The fixed core of a twelve-pole servo motor is a stack of identical sheets, 90 mm long. Design the sheet.
- The rotor inside is 80.6 mm across and needs at least 0.6 mm of air all round. It sends 1.23 mWb a pole into the core.
- There are 18 coils, one to a tooth, each of 45 turns of 0.75 mm wire. A winding needle lays them through the slots' mouths.
- The core sits in an aluminium bore of 124 mm H7 and must stay tight by itself up to 85 °C.
- End insulators locate by three pegs, up to 2.8 mm thick, on a 116 mm circle at every 120°, in line with teeth.
- Field frequency up to 250 Hz.
- The rotor's sheets, 75.6 mm across, should come from the same strip.
- 5,000 motors take 900,000 sheets a year.

900,000 sheets over 5,000 cores is 180 each, so the sheet is 0.5 mm thick. M400-50A is a common grade for this frequency, and a progressive die is the only sensible tool for the number. The disc from the 82 mm bore is large enough for a rotor sheet, and the bore leaves 0.7 mm of air.

A tooth gathers about 0.87 of a pole's flux. At 7.5 mm wide it runs at 1.07 mWb / (7.5 × 90 mm²) = 1.6 T, near saturation but not deep in it. The ring behind the slots is at least 5.8 mm wide and carries half a pole's flux at about 1.2 T. That leaves about 128 mm² a slot for 40 mm² of copper and the insulation. The 3 mm mouth lets the needle in.

The outside is 124.2 mm, larger than the bore, for a shrink fit: aluminium outgrows the core as it warms. Three 3 mm holes take the pegs, behind teeth where the ring is widest.

CAD program (CadQuery, mm):

```python
"""Stator sheet."""

from math import cos, radians, tan
import cadquery as cq

SHEET_T = 0.5
STATOR_D, STATOR_BORE = 124, 82
SHRINK_FIT = 0.2
SLOTS, TOOTH_W, SLOT_MOUTH = 18, 7.5, 3
SLOT_PITCH = 360 / SLOTS
SLOT_TOP, SLOT_BOTTOM, SLOT_RADIUS = 43, 56, 1
STACK_CIRCLE, STACK_HOLE, STACK_PINS = 116, 3, 3


def flank(u):
    """Half a slot's width at u from the axis."""
    return u * tan(radians(SLOT_PITCH / 2)) - TOOTH_W / 2 / cos(radians(SLOT_PITCH / 2))


def slot_corners():
    half = [(STATOR_BORE / 2 - 1, SLOT_MOUTH / 2), (SLOT_TOP, SLOT_MOUTH / 2), (SLOT_TOP, flank(SLOT_TOP)), (SLOT_BOTTOM, flank(SLOT_BOTTOM))]
    return [(u, -v) for u, v in half] + half[::-1]


slot = (
    cq.Workplane("XY")
    .polyline(slot_corners())
    .close()
    .extrude(SHEET_T)
    .edges("|Z and >X")
    .fillet(SLOT_RADIUS)
    .edges("|Z")
    .edges(cq.selectors.BoxSelector((SLOT_TOP - 0.1, -SLOT_TOP, -1), (SLOT_TOP + 0.1, SLOT_TOP, 1)))
    .fillet(0.3)
)

sheet = (
    cq.Workplane("XY")
    .circle((STATOR_D + SHRINK_FIT) / 2)
    .circle(STATOR_BORE / 2)
    .polarArray(STACK_CIRCLE / 2, 0, 360, STACK_PINS)
    .circle(STACK_HOLE / 2)
    .extrude(SHEET_T)
)
for k in range(SLOTS):
    sheet = sheet.cut(slot.rotate((0, 0, 0), (0, 0, 1), (k + 0.5) * SLOT_PITCH))

result = sheet
```
